A battery tray of about 276 kg hangs by its two side flanges in a bay of a cart's frame, and each flange needs a rail under it that spans the 1,140 mm between two stringers. From the middle of the bay, the tray's wall stands at 184 mm, its flange reaches out to 240 mm, the cross beams begin at 250 mm, and the flange's underside is 82 mm below the deck. Three M8 bolts come down through each flange at 216 mm, one in the middle and one 330 mm to either side, with no room for a spanner beneath; 200 rails are made a year.

Half a tray weighs 1.35 kN. Spread over the middle 980 mm, where the tray's flange lies, that bends the rail with 0.22 kN m. A stock angle of 50 × 50 × 8 in S235 sees 47 MPa and sags less than 1 mm, so strength leaves plenty in hand.

The thickness comes from the bolts. They can't be held from below, so the flat leg is tapped M8, and 8 mm gives a full diameter of thread.

That leg lies level under the flange. It reaches in to 196 mm, which leaves 12 mm to the tray's wall as it is lowered. The other leg points down at the outer edge, 4 mm short of the cross beams, where it stiffens the rail without taking room from the tray.

The bar is sawn square to fit between the stringers, and its three holes, 30 mm from the heel, are drilled in a jig.

CAD program (FreeCAD, mm):

```python
"""Tray bearer, drawn upside down: the tray's flange rests on the face at z = 0, +Z points down in the cart, and +Y runs from the heel toward the tray's wall."""

import FreeCAD as App
import Part
from FreeCAD import Vector

STRINGER_X = 570
BEARER_SECTION = (50, 50, 8)
TRAY_BOLTS_X = (-330, 0, 330)
TRAY_BOLTS_Y = 216
BEARER_Y = 246


def angle_section(wide, high, wall):
    points = [
        Vector(0, 0, 0),
        Vector(0, wide, 0),
        Vector(0, wide, wall),
        Vector(0, wall, wall),
        Vector(0, wall, high),
        Vector(0, 0, high),
    ]
    return Part.Face(Part.makePolygon(points + points[:1]))


BEARER_HOLES = [(x, BEARER_Y - TRAY_BOLTS_Y) for x in TRAY_BOLTS_X]
section = BEARER_SECTION
length = 2 * STRINGER_X
holes = BEARER_HOLES
d = 8

wide, high, wall = section
profile = angle_section(wide, high, wall)
profile.translate(Vector(-length / 2, 0, 0))
bar = profile.extrude(Vector(length, 0, 0))
for x, y in holes:
    bar = bar.cut(Part.makeCylinder(d / 2, wall + 2, Vector(x, y, -1)))

result = bar
Part.show(result)
```
